A toothed ring on a reel's crank sleeve stops the crank from running back. It is also a link in the clamped drag stack.

Mating pieces:
- Sleeve seat: 12.9 mm across with two flats 11.1 mm apart, 1.4 mm long, above a shoulder 15.5 mm across. The flats take the torque.
- Friction ring on the other face: 17 mm outside, 11.3 mm inside. It presses with up to 1300 N, which must reach the shoulder.
- Pawl: 1.5 mm thick, pivoted 20 mm from the sleeve's axis. Its flat nose face lies on a radius of the ratchet and reaches in to 8.55 mm from the axis.

Duty:
- 5.4 N·m backward; free running forward, clockwise seen from the crank.
- The crank may run back 45° at most, of which 2° are lost elsewhere.
- Greased, with salt water. 20,000 a year.

Twelve teeth give 30° between stops. The hole's play on the flats adds under 4°, so with the 2° lost elsewhere the crank stays inside its 45°.

Each tooth has a radial flank, 1.7 mm high, that meets the pawl's nose squarely, and a long ramp that lifts the pawl when winding. At 9.35 mm mean radius the flank takes 5.4 / 0.00935 = 578 N. The ring is blanked from 1.5 mm stainless 420, hardened to 46 HRC and passivated. A short land on each tip avoids a sharp point that would chip.

The tips are 20.4 mm across and the roots 17 mm, the same as the friction ring, which is backed right out to its edge. The hole is 13.1 mm with flats 11.3 mm apart and leaves 1.95 mm of metal under the roots. At 1.5 mm the ring stands 0.1 mm proud of the sleeve's seat, so the clamping force passes through it to the shoulder.

The model, in CadQuery:

```python
"""Ratchet."""

from math import cos, radians, sin, sqrt
import cadquery as cq


def polar(r, angle, centre=(0, 0)):
    return centre[0] + r * cos(radians(angle)), centre[1] + r * sin(radians(angle))


SHEET = 1.5
SLEEVE_D = 11
RATCHET_SEAT = 13
RATCHET_FLATS = SLEEVE_D + 0.1
RATCHET_D = 20.4
RATCHET_ROOT = 17
RATCHET_TEETH = 12
PAWL_AT = 60
CRANK_AT = -20.5


def double_d(d, across):
    y = across / 2
    x = sqrt((d / 2) ** 2 - y**2)
    return (
        cq.Workplane("XY")
        .moveTo(-x, -y)
        .lineTo(x, -y)
        .threePointArc((d / 2, 0), (x, y))
        .lineTo(-x, y)
        .threePointArc((-d / 2, 0), (-x, -y))
        .close()
    )


step = 360 / RATCHET_TEETH
teeth = [
    polar(r, PAWL_AT - CRANK_AT + k * step + a)
    for k in range(RATCHET_TEETH)
    for r, a in ((RATCHET_D / 2, -5), (RATCHET_D / 2, -1), (RATCHET_ROOT / 2, -1))
]

result = (
    cq.Workplane("XY")
    .polyline(teeth)
    .close()
    .extrude(SHEET)
    .cut(double_d(RATCHET_SEAT + 0.1, RATCHET_FLATS + 0.2).extrude(SHEET))
)
```
